**Crank web for a hand-wound switch drive**

- A compression spring lies between two parallel shafts, 106 mm apart. A lever turns either shaft by 180°, and the spring's end sweeps through the space that a straight shaft would fill. Each shaft is therefore built up from two journals, two webs and two pins. This part is the web.
- From the shaft's axis: the spring's pin, Ø12, at 30 mm; the driving dog, also Ø12, at 28 mm on the opposite side.
- The journals end in hexagons 17.02 mm across flats and 10 mm long.
- Between the webs swings a spring guide 58 mm wide. The bearings' flanges leave 81.5 mm for everything.
- The spring pushes with up to 3110 N, shared by two webs.
- A crew may lean on the 400 mm lever with 250 N when the dog is at its stop: 100 N m, or 3.6 kN on the dog.
- Indoors, lightly greased. Three drives per unit and 300 units a year need 3600 webs.

Every joint in this crankshaft is a press fit, so the web is a plain plate with three accurate openings. I mill it from C45, ream the two pin holes to 11.98 mm and broach the hexagon to 17 mm. The hexagon carries the lever's torque by its shape, without a key or weld. Zinc protects the web from rust.

It is 10 mm thick. Two webs and 60 mm between them take 80 of the 81.5 mm, and the spring guide has 1 mm on each side.

The outline is a 24 mm wide bar with round ends, which leaves 6 mm of steel round each pin, and a Ø36 hub round the hexagon. Its tips reach 42 mm from the axis, so the webs of the two shafts pass each other with 22 mm to spare.

If one web took the full 100 N m, the steel beside the hexagon would see about 55 MPa. Plain C45 is enough without hardening, since nothing rubs on the web under load.

The model, in CadQuery:

```python
"""Toggle crank. Dog and toggle pin are pressed into two of these, so that the spring can swing across the shaft's axis."""

import math
import cadquery as cq

PRESS = 0.02  # holes for pressed pins are reamed so much under
DRIVE_AF = 17
CRANK_R = 30
CRANK_T = 10
DOG_R = 28
DOG_D = 12

pins = [(-DOG_R, 0), (CRANK_R, 0)]
crank = (
    cq.Workplane("XY")
    .moveTo((CRANK_R - DOG_R) / 2, 0)
    .slot2D(DOG_R + CRANK_R + 2 * DOG_D, 2 * DOG_D)
    .extrude(CRANK_T)
    .moveTo(0, 0)
    .circle(18)
    .extrude(CRANK_T)
    .moveTo(0, 0)
    .polygon(6, DRIVE_AF / math.cos(math.pi / 6))
    .cutBlind(CRANK_T)
    .pushPoints(pins)
    .circle((DOG_D - PRESS) / 2)
    .cutBlind(CRANK_T)
)

result = crank
```
